Design the part that holds a wheel bearing's outer ring in its turning sleeve. The ring is 125 mm across and stands 0.1 mm proud of the sleeve's end face, which reaches out to 147.9 mm and may be drilled and tapped. A skid pushes with 3,450 N along the axis. Facing the ring, 4 mm away, stands a fixed flange of 134 mm with a 106 mm shoulder that runs through to the bearing. A wheel with a 148 mm bore must later slide over the part. It works near a wet floor, and 3,000 are needed a year.

With 4 mm to the fixed flange, a flat ring of 3 mm mild steel leaves 1 mm of running gap. It is laser-cut, then drilled and countersunk in a jig, and painted black against the wet.

Raised screw heads would strike the flange, so eight M3 countersunk screws on a 137 mm circle sit just below the surface. Evenly shared, the skid brings 3,450/8 = 431 N to each. But the bearing pushes inside the screw circle, so the retainer's rim levers on the sleeve: at worst the push lies at the bore, 14 mm from the rim, and the screw 4.5 mm from it. That pulls each screw with 431 × 14/4.5 = 1,341 N, or 267 MPa on its 5.03 mm², well below the 640 MPa at which class 8.8 yields.

The 118 mm bore overlaps the bearing ring by 3.5 mm all round and clears the fixed shoulder by 6 mm. The outside of 146 mm passes through the wheel's bore. Because the bearing stands proud, the retainer presses on it before it meets the sleeve.

The part in CadQuery (millimetres):

```python
"""Bearing retainer. It runs a millimetre from the fixed flange and screens the bearing's seal. Its countersunk face, toward the flange, lies on z = 0."""

import cadquery as cq

CLEAR = {3: 3.4, 4: 4.5, 5: 5.5, 6: 6.6, 8: 9}  # screw holes
RETAINER_D, RETAINER_BORE, RETAINER_T = 146, 118, 3
RETAINER_PCD, RETAINER_ANGLES, RETAINER_SINK_D = 137, range(0, 360, 45), 7
SMALL_SCREW = 3


retainer = (
    cq.Workplane("XY")
    .circle(RETAINER_D / 2)
    .circle(RETAINER_BORE / 2)
    .extrude(RETAINER_T)
    .faces("<Z")
    .workplane(origin=(0, 0, 0))
    .polarArray(RETAINER_PCD / 2, 0, 360, len(RETAINER_ANGLES))
    .cskHole(CLEAR[SMALL_SCREW], RETAINER_SINK_D, 90)
)

result = retainer
```
